A robot carries sterile packs in a welded cabinet. This part forms the ceiling and the right wall, seen as x from the centreline and z above the floor.

1. The inside is 252 mm wide (x ±126), from z 341 to z 936.
2. The floor piece has its upper face at z 341 and reaches to x 127. Its left wall, 1 mm thick, ends at z 936.
3. The front frame and the back plate close the ends, 603 mm apart.
4. Two shelf runners, 573 mm long, are fixed to the right wall with their tops at z 540 and 780. Each bears 50 N.
5. Outside, frame posts begin at x 130 and a cross member at z 963.5.
6. Disinfectant is wiped over every inner face daily; there must be no open corner seams and no coating to chip.
7. 200 cabinets a year.

Daily disinfectant and sterile packs call for bare stainless steel, so I use 304, welded and then passivated. The loads are small: a runner puts 50 N on a wall nearly 600 mm high. 1 mm sheet is enough and leaves 3 mm to the posts.

Ceiling and wall are one laser-cut blank with a single bend of 1.5 mm inside radius, which a cloth can follow. A closed box could not be folded on a press brake, and an L leaves the wall open while the runners are spot welded to it. The laps behind the runners remain the hardest place to clean.

The wall stands on the floor piece at z 341. The ceiling runs the full 254 mm and rests on the top of the left wall, so both joints set their own height. Nothing stops them sideways: a fixture holds the outer faces flush while the corner seams are welded. The sheet has no holes, since nothing needs to pass through it.

The model, in build123d:

```python
"""Liner top."""

from build123d import *

WALL = 3  # the robot's plastic outer shell, which lies before the cabinet's front frame
TOWER_FACE = -335
JAMB_Y = TOWER_FACE + WALL
JAMB_T = 2
LINER_HALF, LINER_LOW, LINER_TOP, LINER_BACK, LINER_T = 127, 340, 937, 273, 1


def prism(shape, plane, low, high):
    with BuildPart() as solid:
        with BuildSketch(plane.offset(low)):
            add(shape)
        extrude(amount=high - low)
    return solid.part


def folded(points, t, r):
    """The section of a bent sheet, from the corners of its middle line; r is the inside radius."""
    with BuildSketch() as section:
        with BuildLine():
            FilletPolyline(*points, radius=r + t / 2)
        trace(line_width=t)
    return section.sketch


way = 1

near, far = (LINER_TOP, LINER_LOW)[::way]
x, z = way * (LINER_HALF - LINER_T / 2), near - way * LINER_T / 2

result = prism(folded([(x, far + way * LINER_T), (x, z), (-way * LINER_HALF, z)], LINER_T, 1.5), Plane.XZ, -LINER_BACK, -JAMB_Y - JAMB_T)
```
